Design the fixed axle for a small belt wheel that sits on a milled aluminium carriage. We use 80 a year.

Datum is the carriage's face. In it there is an 8 mm hole, 3.5 deep, with an M5 thread behind. The wheel contains two ball bearings of 8 mm bore and 5 mm width, 2 mm apart. The first must begin 2 mm off the face and the second ends at 14 mm. Their inner rings measure 10.6 mm outside, and the outer rings begin at 11 mm.

An M5 button-head screw comes in from the front and holds everything; its head is 9.5 mm wide. However hard it is tightened, it must not squeeze the bearings. The belt loads the wheel with 150 N, 8 mm off the face. A worn wheel should come off without disturbing the carriage.

The screw's clamping force needs a path that avoids the bearings, so the axle takes it. It is a sleeve that stands on the carriage with a collar, and the screw's head lands on its front end. It reaches 14.3 mm off the face and the bearings end at 14. The head keeps the wheel on, with 0.3 mm of play.

The collar is 2 mm thick, which sets the first bearing's place. At 10.4 mm across it touches the inner ring only. A spigot 3 mm long centres the axle in the 3.5 mm hole.

The outside is 7.98 mm, so that bearings slide on and off by hand, and the bore of 5.3 clears the screw. At the face, 150 N × 8 mm bends this hollow section with about 30 MPa, modest for stainless 303. I choose that grade because it turns and drills easily. The spigot is turned second, in a collet.

The part in build123d (millimetres):

```python
"""Idler axle. Stands in the carriage body on its collar. The screw seats on its end, so the head keeps the wheel on without squeezing the bearings."""

from build123d import *

BEARING_W = 5
BEARING_GAP = 2  # between a wheel's two bearings
STACK = BEARING_GAP + 2 * BEARING_W
SPACER_D = 10.4
AXLE_D, AXLE_BORE, AXLE_SPIGOT = 7.98, 5.3, 3
COLLAR_L, AXLE_PLAY = 2, 0.3
AXLE_L = COLLAR_L + STACK + AXLE_PLAY  # before the carriage body
LEAD_IN = 0.4
ON = (Align.CENTER, Align.CENTER, Align.MIN)
UNDER = (Align.CENTER, Align.CENTER, Align.MAX)

with BuildPart() as axle:
    Cylinder(AXLE_D / 2, AXLE_SPIGOT, align=UNDER)
    Cylinder(AXLE_D / 2, AXLE_L, align=ON)
    ends = axle.edges().group_by(Axis.Z)
    chamfer(ends[0] + ends[-1], LEAD_IN)
    Cylinder(SPACER_D / 2, COLLAR_L, align=ON)
    Hole(AXLE_BORE / 2)

result = axle.part
```
